We need 800,000 pinions a year for the rotor drives of a small drone. Datum: the motor's front face, z 0, on its shaft's axis.

- Shaft: 1.2 mm, knurled at its end, 5 mm long. The pinion must stay on it without other parts.
- Wheel: acetal, 69 teeth, module 0.3, 20°, profile shift −0.3, from z 1.9 to 4.3, on 12.0 mm centres.
- The motor goes in with its pinion fitted, through a 4.6 mm hole in a deck that ends at z 1.1. The pinion must run clear above that deck.
- Torque is 0.84 mN m in hover and 1.33 mN m at peak, at 31,000 to 39,000 rpm.
- It runs dry, in dust and in the rotor's downwash.

Centres of 12 mm at module 0.3 leave 11 teeth for this gear. So few teeth would be undercut, so I shift the profile by +0.3, which matches the wheel. The tips then measure 4.1 mm across and pass the 4.6 mm hole.

Peak tooth force is 1.33 / 1.65 = 0.8 N, well within reach of a plastic. I take PA6, since unlike plastics wear better together than acetal on acetal, and mould it with the teeth in one mould half.

The bore is 1.16 mm, a 0.04 mm press on the knurl, with a small lead-in at the motor's end. Beyond the lead-in, 0.7 mm of material is left under the teeth. The gear runs from z 1.4 to 4.6: it clears the deck by 0.3 mm and overlaps the wheel on both sides, so small errors in pressing depth do no harm.

The part in OpenSCAD (millimetres):

```openscad
// Pinion, on the shaft's axis; the motor's front face, z 0 of the brief, lies at z 24.5 here.

$fn = 96;

LEAD_IN = 0.15;
MODULE = 0.3;
PINION_TEETH = 11;
SHIFT = 0.3;
DEDENDUM = 1.4;
PINION_THINNING = 0.025;
PRESS = 0.04;
MOTOR_SHAFT = 1.2;
PINION_LOW = 25.9;
PINION_WIDTH = 3.2;
ARC_STEPS = 12;
eps = 0.01;

function degrees(radians) = radians * 180 / PI;
function polar(radius, angle) = radius * [cos(angle), sin(angle)];

// Centre of the circle through three points.
function arc_centre(a, b, c) =
    let (u = b - a, v = c - a, d = 2 * (u.x * v.y - u.y * v.x))
    a + [v.y * (u * u) - u.y * (v * v), u.x * (v * v) - v.x * (u * u)] / d;

// Points of the arc from a through b to c.
function three_point_arc(a, b, c) =
    let (
        centre = arc_centre(a, b, c),
        radius = norm(a - centre),
        from = atan2(a.y - centre.y, a.x - centre.x),
        to = atan2(c.y - centre.y, c.x - centre.x)
    )
    [for (i = [0:ARC_STEPS]) centre + polar(radius, from + (to - from) * i / ARC_STEPS)];

// Involute spur teeth of 20 degrees, one of them on +x.
module gear_outline(teeth, shift, thinning) {
    pitch = MODULE * teeth / 2;
    pressure = 20;
    base = pitch * cos(pressure);
    tip = pitch + MODULE * (1 + shift);
    root = pitch - MODULE * (DEDENDUM - shift);
    half = (90 + degrees(2 * shift * tan(pressure) - thinning / MODULE)) / teeth;

    function flank(radius) =
        let (roll = acos(min(base / radius, 1)))
        polar(radius, half + degrees(tan(pressure) - tan(roll)) - pressure + roll);

    start = max(base, root - 0.05);
    side = concat(
        [flank(root - 0.2)],
        three_point_arc(flank(start), flank((start + tip) / 2), flank(tip))
    );
    last = len(side) - 1;
    tooth = concat(
        [for (p = side) [p.x, -p.y]],
        [for (i = [last:-1:0]) side[i]]
    );

    circle(root);
    for (i = [0:teeth - 1])
        rotate(i * 360 / teeth)
            polygon(tooth);
}

// Hole with a lead-in at its mouth, z0.
module bore(across, z0, z1, lead = LEAD_IN) {
    translate([0, 0, z0 - eps])
        cylinder(d = across, h = z1 - z0 + 2 * eps);
    translate([0, 0, z0 - eps])
        cylinder(r1 = across / 2 + lead + eps, r2 = across / 2 - 0.1, h = lead + 0.1 + eps);
}

difference() {
    translate([0, 0, PINION_LOW])
        linear_extrude(PINION_WIDTH)
            gear_outline(PINION_TEETH, SHIFT, PINION_THINNING);
    bore(MOTOR_SHAFT - PRESS, PINION_LOW, PINION_LOW + PINION_WIDTH);
}
```
